- Joins the waist band of a leg exoskeleton to the block that carries the leg's sideways pivot.
- Datum: the pivot's axis, which runs fore and aft; y rearward from the middle of the block, z up.
- Waist band, on the inner side: four M5 screws from inside, at y −20 and 45, z 48 and 74.
- Pivot block, on the outer side: 42 mm deep, top at z 36, M6 threads at y ±12, z 4 and 28.
- A fork swings round the block: cheeks 44.2 mm apart, up to z 23. With the leg 30° inward, its floor rises to z −7.5.
- Right hip only: a battery box on two M5 screws from outside, at (8.0, 74.9) and (35.9, 76.3).
- Peak load: 365 N fore and aft at z −78, with 54 N m swinging the leg forward or back, and 32 N m of twist about z.
- Dry rooms. Ten a year.

All the mating faces are parallel, so this is a flat plate: 6 mm 6061-T6, cut by laser, then drilled and tapped. Tapping the band's and battery's holes in the plate gives M5 screws 5 to 6 mm of thread and needs no nuts.

The fork shapes the lower half. A tongue 42 mm wide passes between its cheeks with 1.1 mm on each side, and ends at z −5, clear of the fork's floor at full inward swing. Above the block, at z 36, the plate widens to 85 mm to take the band's screws.

The tongue is weakest at the upper block screws, where 54 + 365 × 0.106 = 93 N m on the 1,207 mm³ that the holes leave gives 77 MPa. The twist adds 3 × 32,000 / (42 × 36) = 63 MPa in shear. Yield is 276.

The plate has no bends or countersinks, so the same piece fits either hip. On the left the battery's two holes stay empty.

The part in build123d (millimetres):

```python
"""Hip bracket, drawn flat: x is the brief's y (rearward), y is its z (up), and z runs through the plate's thickness."""

import math
from build123d import *

CLEAR = {3: 3.4, 4: 4.5, 5: 5.5, 6: 6.6, 8: 9}  # ISO 273, medium
PLATE = 6  # all bars and flat brackets
LEG_Y = -100  # the plane in which the legs hang
ABDUCTION_Z = 1112
BRACKET_TONGUE, BRACKET_BOTTOM = 42, -5  # hip bracket, measured from the abduction axis
BRACKET_FRONT, BRACKET_REAR, BRACKET_TOP = -30, 55, 88
BRACKET_SCREWS = [(y, z) for y in (-20, 45) for z in (48, 74)]  # to the band
BLOCK_SCREWS = [(y, z) for y in (-12, 12) for z in (4, 28)]  # to the hip block
TUBE_Y, TUBE_Z, TUBE_RISE = -128, 1185, 3  # the middle of its front end, and its slope; it stands square to the hip bracket
TUBE_SCREWS = (36, 64)
BLOCK_TOP = 36
BAR_CORNER = 3
DOWN = (Align.CENTER, Align.CENTER, Align.MAX)


def sin(degrees):
    return math.sin(math.radians(degrees))


def cos(degrees):
    return math.cos(math.radians(degrees))


def on(frame, points):
    """Places on the face z = 0 of a frame."""
    return [frame * Pos(x, y) for x, y in points]


def drill(places, d, depth):
    with Locations(*places):
        Cylinder(d / 2, depth, align=DOWN, mode=Mode.SUBTRACT)


BATTERY_SCREWS = [(TUBE_Y - LEG_Y + y * cos(TUBE_RISE), TUBE_Z - ABDUCTION_Z + y * sin(TUBE_RISE)) for y in TUBE_SCREWS]

half = BRACKET_TONGUE / 2
with BuildPart() as bracket:
    with BuildSketch() as outline:
        Polygon((-half, BRACKET_BOTTOM), (half, BRACKET_BOTTOM), (half, BLOCK_TOP), (BRACKET_REAR, BLOCK_TOP),
                (BRACKET_REAR, BRACKET_TOP), (BRACKET_FRONT, BRACKET_TOP), (BRACKET_FRONT, BLOCK_TOP), (-half, BLOCK_TOP), align=None)
        fillet(outline.vertices(), BAR_CORNER)
    extrude(amount=PLATE)
    drill(on(Pos(0, 0, PLATE), BLOCK_SCREWS), CLEAR[6], PLATE)
    drill(on(Pos(0, 0, PLATE), BRACKET_SCREWS + BATTERY_SCREWS), 5, PLATE)

result = bracket.part
```
